The flat gate on a paint can's spout must stay pressed down while it slides. This part does the pressing.

- It is fixed to a post 7 mm across, with a hole for a 2.9 mm tapping screw whose head is 5.5 mm wide. The post's top is the datum.
- It presses on a level track in the gate, 9 mm wide and 0.6 mm below the datum. With the gate shut, the track runs from 5 mm behind the post's axis to 52 mm ahead. The gate then slides 15.1 mm backward.
- A 7.5 mm slot in the track reaches 19.6 mm ahead of the post when shut; the contact must lie beyond it.
- Force on the gate: 5 to 10 N at every position.
- The contact must slide both ways without digging in.
- Solvent vapour and splashes. 200,000 a year.

Contact has to fall between 20 mm and about 37 mm ahead of the post, the latter being where the track ends with the gate open. I put it at 30 mm.

The spring is stainless strip, 0.5 × 8 mm, stamped and bent. From the screw it runs flat for 9 mm, climbs 14° to a hump, comes down at 18° and turns up again at the tip. The upturned tip lets the gate slide either way, and the last bend does the pressing.

The shape is the fitted one. Free, the hump is bent 16° further, which lowers the contact by 3 mm. From the screw head's edge the arm is 27.5 mm, so 3EI/L³ is 2.3 N/mm and the force 7 N. The stress there is 7 × 27.5/0.33, or about 580 MPa, easy for hard 301 strip.

Inside bend radii are 2 mm, four thicknesses, to avoid cracking. The corners are rounded to 1.5 mm.

CAD program (FreeCAD, mm):

```python
"""Leaf spring."""

import FreeCAD as App
import Part
from FreeCAD import Vector
from math import cos, radians, sin

POST_TOP = 35.6
TRACK_Z = 35
LEAF_T, LEAF_W, LEAF_BEND, LEAF_HOLE, LEAF_CORNER = 0.5, 8, 2, 3.2, 1.5
LEAF_KNEES, LEAF_ANGLES = (9, 11), (14, -32, 45)


def polar(r, angle):
    return Vector(r * cos(radians(angle)), 0, r * sin(radians(angle)))


def leaf_path():
    """Corners of the leaf spring's middle line, from its screw hole; the last bend rests on the gate's track."""
    up, down, tip = (sum(LEAF_ANGLES[:i + 1]) for i in range(3))
    knee = Vector(LEAF_KNEES[0], 0, LEAF_T / 2)
    hump = knee + polar(LEAF_KNEES[1], up)
    radius = LEAF_BEND + LEAF_T / 2
    sag = radius * (cos(radians((tip + down) / 2)) / cos(radians(LEAF_ANGLES[2] / 2)) - 1)
    heel = hump + polar((TRACK_Z - POST_TOP + LEAF_T / 2 - sag - hump.z) / sin(radians(down)), down)
    return [Vector(-LEAF_W / 2, 0, LEAF_T / 2), knee, hump, heel, heel + polar(4, tip)]


def leaf_side(offset):
    """Sharp corners of the leaf's face at an offset from its middle line."""
    headings = [0] + [sum(LEAF_ANGLES[:i]) for i in range(4)] + [sum(LEAF_ANGLES)]
    corners = []
    for point, before, after in zip(leaf_path(), headings, headings[1:]):
        corners.append(point + polar(offset / cos(radians((after - before) / 2)), (before + after) / 2 + 90))
    return corners


top, bottom = leaf_side(LEAF_T / 2), leaf_side(-LEAF_T / 2)
profile = Part.Face(Part.makePolygon(top + bottom[::-1] + top[:1]))
part = profile.translated(Vector(0, -LEAF_W / 2, 0)).extrude(Vector(0, LEAF_W, 0))

# Bends: the inner face has the bend radius, the outer one a leaf's thickness more
for angle, above, below in zip(LEAF_ANGLES, top[1:4], bottom[1:4]):
    inner, outer = (above, below) if angle > 0 else (below, above)
    for corner, radius in ((inner, LEAF_BEND), (outer, LEAF_BEND + LEAF_T)):
        bend = min(part.Edges, key=lambda edge: edge.CenterOfMass.distanceToPoint(corner))
        part = part.makeFillet(radius, [bend])

# Rounded corners at both ends
ends = [edge for edge in part.Edges
        if isinstance(edge.Curve, Part.Line) and abs(edge.Length - LEAF_T) < 0.01]
part = part.makeFillet(LEAF_CORNER, ends)

result = part.cut(Part.makeCylinder(LEAF_HOLE / 2, LEAF_T))
Part.show(result)
```
